- Floor of a small outdoor four-wheeled robot; it carries four wheel drives and a 0.6 kg battery. 100 a year, without press tools.
- Datum: ground, midway between the wheels; x forward, z up. Underside at z 40.
- Side panels: inner faces at y ±123.5; M4 screws at x ±48, z 53.
- Drives: axles at x ±125, z 68; mounting plates' outer faces at y ±122. Each needs a 20 mm pilot, four M4 on a 39 mm circle at 45 degrees, and two M4 at 17 mm either side, 25 above the axle.
- Each drive is lowered in with its 8 mm shaft already standing out through the wall.
- Nose: inner face crosses z 40 at x 161.7, leaning forward 35 degrees going up. Tail: inner face at x -172.6, M4 at y ±60, z 52.
- Cross members: M4 from below at x 48 and -54, y ±80. Battery strap: M3 at x -3, y ±72.
- Per wheel: 103 N upward, 7 N m of tipping. Rain that gets in must drain.

The drives need stiff walls exactly where the axles are, and little between them. I cut the tub from 1.52 mm 5052 and bend it four times: two sides and two end lips. It is then powder-coated.

Each side rises to z 101 round the axles and drops to z 64 between them, so one flat gives two ears without spare metal. The ears lie against the side panels and double the wall under the drive's clamp.

A 10 mm slot runs from each axle hole to the ear's top edge, so the 8 mm shaft drops straight in. The pilot hole is 21.5 mm, which leaves centring to the drive's own plate.

The end lips measure 20 mm along the sheet and stop 10 mm short of the sides' inner faces, so the corners need no welding. The front lip leans with the nose. Clinch nuts take the side and tail screws, flush studs hold the strap, and six 5 mm holes drain the floor.

CAD program (CadQuery, mm):

```python
"""Tub. Floor pan; its sides carry the four drives and double the side walls"""

from math import cos, radians, sin, tan
import cadquery as cq

SIDES = (1, -1)
ENDS = (1, -1)
SHEET_T, BACK_T = 1.52, 1.9  # stock gauges: of the hull, and of the rear cover, which bears the load; each bends to an inner radius of its thickness
CORNER_R, SEAM = 2, 0.3
M4_CLEAR = 4.5
CLINCH_HOLE = {3: 4.2, 4: 5.4}  # self-clinching nuts and standoffs
WHEELBASE = 250
TYRE_D = 136
AXLE_Z = TYRE_D / 2
BELLY_Z, WALL_Y = 40, 125
NOSE_X = 249
FACE_LOW_Z = 162
CHIN_ANGLE = 35
INNER_Y = WALL_Y - SHEET_T
WAIST_SCREW_X, WAIST_SCREW_Z = 48, 53
TUB_X, TUB_TOP_Z, TUB_SHOULDER_X, TUB_WAIST_X, TUB_WAIST_Z = 149, 101, 100, 72, 64
LIP_Y, LIP_H = 112, 20  # the tub's end lips
SHAFT_SLOT = 10  # in the tub's sides: each motor's shaft drops through it
DRAIN_D, DRAIN_X, DRAIN_Y = 5, (-160, 0, 150), 100  # in the floor of each of the three bays
TAIL_LIP_SCREW = (60, 52)
BULKHEAD_X = 36
CROSS_REAR_X = -42
FOOT_SCREW_IN, FOOT_SCREW_Y = 12, 80
COVER_REAR_X = -176
TAIL_X = COVER_REAR_X + BACK_T
PLATE_SCREW_X = 17
PLATE_SCREW_UP = 25
FLANGE_PCD = 39
WALL_HOLE = 21.5
FLANGE_HOLES = [(FLANGE_PCD / 2 * cos(radians(a)), FLANGE_PCD / 2 * sin(radians(a))) for a in range(45, 360, 90)]
PLATE_HOLES = [(x * PLATE_SCREW_X, PLATE_SCREW_UP) for x in ENDS]
BATTERY, BATTERY_X = (70, 116, 39), -3
STRAP_STUD_OUT = 12
STRAP_Y = BATTERY[1] / 2 + 0.5 + SHEET_T


def chin_x(z, inset=0):
    return NOSE_X - (FACE_LOW_Z - z) * tan(radians(CHIN_ANGLE)) - inset / cos(radians(CHIN_ANGLE))


def round_bends(sheet, axis):
    """Rounds the two bends at the floor, which run along that axis."""
    sheet = sheet.edges(f"|{axis}").edges(">>Z[1]").fillet(SHEET_T)
    return sheet.edges(f"|{axis}").edges("<Z").fillet(2 * SHEET_T)


def round_corners(sheet):
    """Rounds the free corners: the short straight edges through the sheet."""
    return sheet.edges().filter(lambda e: e.geomType() == "LINE" and e.Length() < 2 * SHEET_T).fillet(CORNER_R)


def wall_holes(spots, d):
    """Holes through both sides, at (x, z)."""
    return cq.Workplane("XZ", origin=(0, WALL_Y, 0)).pushPoints(spots).circle(d / 2).extrude(2 * WALL_Y)


def floor_holes(spots, d):
    """Holes through the floor, at (x, y)."""
    return cq.Workplane("XY", origin=(0, 0, BELLY_Z - SHEET_T)).pushPoints(spots).circle(d / 2).extrude(3 * SHEET_T)


def on_axles(holes):
    return [(end * WHEELBASE / 2 + x, AXLE_Z + z) for end in ENDS for x, z in holes]


front, rear = chin_x(BELLY_Z, SHEET_T + SEAM), TAIL_X + SHEET_T
floor_top = BELLY_Z + SHEET_T
chin_sin, chin_cos = sin(radians(CHIN_ANGLE)), cos(radians(CHIN_ANGLE))
chin_setback = SHEET_T * tan(radians((90 - CHIN_ANGLE) / 2))

floor_rear, floor_front = rear + 2 * SHEET_T, front - 2 * chin_setback
floor = cq.Workplane("XY", origin=(floor_rear, 0, BELLY_Z)).box(
    floor_front - floor_rear, 2 * (INNER_Y - 2 * SHEET_T), SHEET_T, centered=(False, True, False)
)

# sides
inside = INNER_Y - SHEET_T
sides = (
    cq.Workplane("YZ", origin=(-TUB_X, 0, 0))
    .polyline([
        (-INNER_Y, TUB_TOP_Z), (-INNER_Y, BELLY_Z), (INNER_Y, BELLY_Z), (INNER_Y, TUB_TOP_Z),
        (inside, TUB_TOP_Z), (inside, floor_top), (-inside, floor_top), (-inside, TUB_TOP_Z),
    ])
    .close()
    .extrude(2 * TUB_X)
)
waist = (
    cq.Workplane("XZ", origin=(0, WALL_Y, 0))
    .polyline([
        (TUB_SHOULDER_X, TUB_TOP_Z), (TUB_WAIST_X, TUB_WAIST_Z),
        (-TUB_WAIST_X, TUB_WAIST_Z), (-TUB_SHOULDER_X, TUB_TOP_Z),
    ])
    .close()
    .extrude(2 * WALL_Y)
)
sides = round_corners(round_bends(sides, "X").cut(waist))

# end lips
tip_x, tip_z = front + LIP_H * chin_sin, BELLY_Z + LIP_H * chin_cos
lips = (
    cq.Workplane("XZ", origin=(0, LIP_Y, 0))
    .polyline([
        (rear, BELLY_Z + LIP_H), (rear, BELLY_Z), (front, BELLY_Z), (tip_x, tip_z),
        (tip_x - SHEET_T * chin_cos, tip_z + SHEET_T * chin_sin),
        (front - chin_setback, floor_top), (rear + SHEET_T, floor_top), (rear + SHEET_T, BELLY_Z + LIP_H),
    ])
    .close()
    .extrude(2 * LIP_Y)
)
lips = round_corners(round_bends(lips, "Y"))

tub = floor.union(sides).union(lips)

# the holes for a bearing housing's pilot and screws
tub = tub.cut(wall_holes(on_axles([(0, 0)]), WALL_HOLE))
tub = tub.cut(wall_holes(on_axles(FLANGE_HOLES), M4_CLEAR))

shaft_slots = (
    cq.Workplane("XY", origin=(0, 0, AXLE_Z))
    .pushPoints([(end * WHEELBASE / 2, 0) for end in ENDS])
    .box(SHAFT_SLOT, 2 * WALL_Y, TUB_TOP_Z - AXLE_Z, centered=(True, True, False))
)
tub = tub.cut(shaft_slots)

tub = tub.cut(floor_holes([(x, side * DRAIN_Y) for x in DRAIN_X for side in SIDES], DRAIN_D))

# screws of the drives and of the cross members' feet
tub = tub.cut(wall_holes(on_axles(PLATE_HOLES), M4_CLEAR))
foot_x = (BULKHEAD_X + FOOT_SCREW_IN, CROSS_REAR_X - FOOT_SCREW_IN)
tub = tub.cut(floor_holes([(x, side * FOOT_SCREW_Y) for x in foot_x for side in SIDES], M4_CLEAR))

# clinch nuts at the waist and in the tail lip
tub = tub.cut(wall_holes([(end * WAIST_SCREW_X, WAIST_SCREW_Z) for end in ENDS], CLINCH_HOLE[4]))
tail_lip_holes = (
    cq.Workplane("YZ", origin=(rear - SHEET_T, 0, 0))
    .pushPoints([(side * TAIL_LIP_SCREW[0], TAIL_LIP_SCREW[1]) for side in SIDES])
    .circle(CLINCH_HOLE[4] / 2)
    .extrude(3 * SHEET_T)
)
tub = tub.cut(tail_lip_holes)

# studs of the battery strap
tub = tub.cut(floor_holes([(BATTERY_X, side * (STRAP_Y + STRAP_STUD_OUT)) for side in SIDES], 3))

result = tub
```
